If the steering of an AGV wheel unit runs past its limit switches, this piece ends the travel in both directions. It sits on the swivelling aluminium top plate. Heights count from the plate's top, radii from the steering axis.

1. The plate has a pocket 35.1 mm wide, 31 mm long radially and 3 mm deep, with 4 mm corner radii, centred at radius 89.5, with M4 threads at 83.5 and 95.5 on its centre line.
2. A steel block on the fixed ring arrives from either side at height 4 to 10 and radius 79 to 103. Its face ends parallel to the centre line and 17.5 mm from it.
3. It first meets an elastomer buffer, 16 mm across and 9 mm high, squeezes it by 3.5 mm, then rests on steel.
4. The fixed ring passes overhead at height 10.
5. Stall force is 2.0 kN, plus the blow.
6. 300 pieces a year are needed.

Steel has to take the final contact, and S235 milled from bar is strong enough. The block is 35 x 23 x 12 mm: 3 mm sits in the pocket and 9 mm stands above, 1 mm under the ring.

The pocket's wall takes the blow, so the two countersunk M4 screws only hold the block down. At 2.0 kN the foot presses on the aluminium with about 2,000 / (23 x 2.5) = 35 MPa. A 0.5 mm chamfer eases it in.

Each buffer sits in a 15.8 mm bore centred 13 mm from the middle, so it stands 3.5 mm out of the side. The bore breaks through that side with a 13 mm mouth, narrower than the buffer, which cannot fall out.

Beside each mouth two 5 mm strips of steel remain. They meet the arriving block over 5 mm of height: 2,000 / 50 = 40 MPa.

The model, in CadQuery:

```python
"""Stop block. The origin lies on the plate's top, 89.5 from the steering axis; y runs radially."""

import cadquery as cq

CLEARANCE = {3: 3.4, 4: 4.5, 5: 5.5, 6: 6.6, 8: 9.0, 10: 11.0}
SUNK_HEAD = 2.24  # ISO 10642: head over thread
LEAD = 0.5
STOP_W = 35
STOP_L = 23
STOP_H = 9
STOP_SUNK = 3
STOP_SCREW_Y = 6
BUFFER_D = 16
BUFFER_GRIP = 0.2
BUFFER_SQUEEZE = 3.5
BUFFER_X = STOP_W / 2 + BUFFER_SQUEEZE - BUFFER_D / 2

BUFFERS = [(side * BUFFER_X, 0) for side in (-1, 1)]
STOP_SCREWS = [(0, side * STOP_SCREW_Y) for side in (-1, 1)]

block = (
    cq.Workplane("XY", origin=(0, 0, -STOP_SUNK))
    .box(STOP_W, STOP_L, STOP_SUNK + STOP_H, centered=(True, True, False))
    .faces("<Z")
    .edges()
    .chamfer(LEAD)
    .faces(">Z")
    .workplane(origin=(0, 0, 0))
    .pushPoints(BUFFERS)
    .circle((BUFFER_D - BUFFER_GRIP) / 2)
    .cutBlind(-STOP_H)
    .faces(">Z")
    .workplane(origin=(0, 0, 0))
    .pushPoints(STOP_SCREWS)
    .cskHole(CLEARANCE[4], SUNK_HEAD * 4, 90)
)

result = block
```
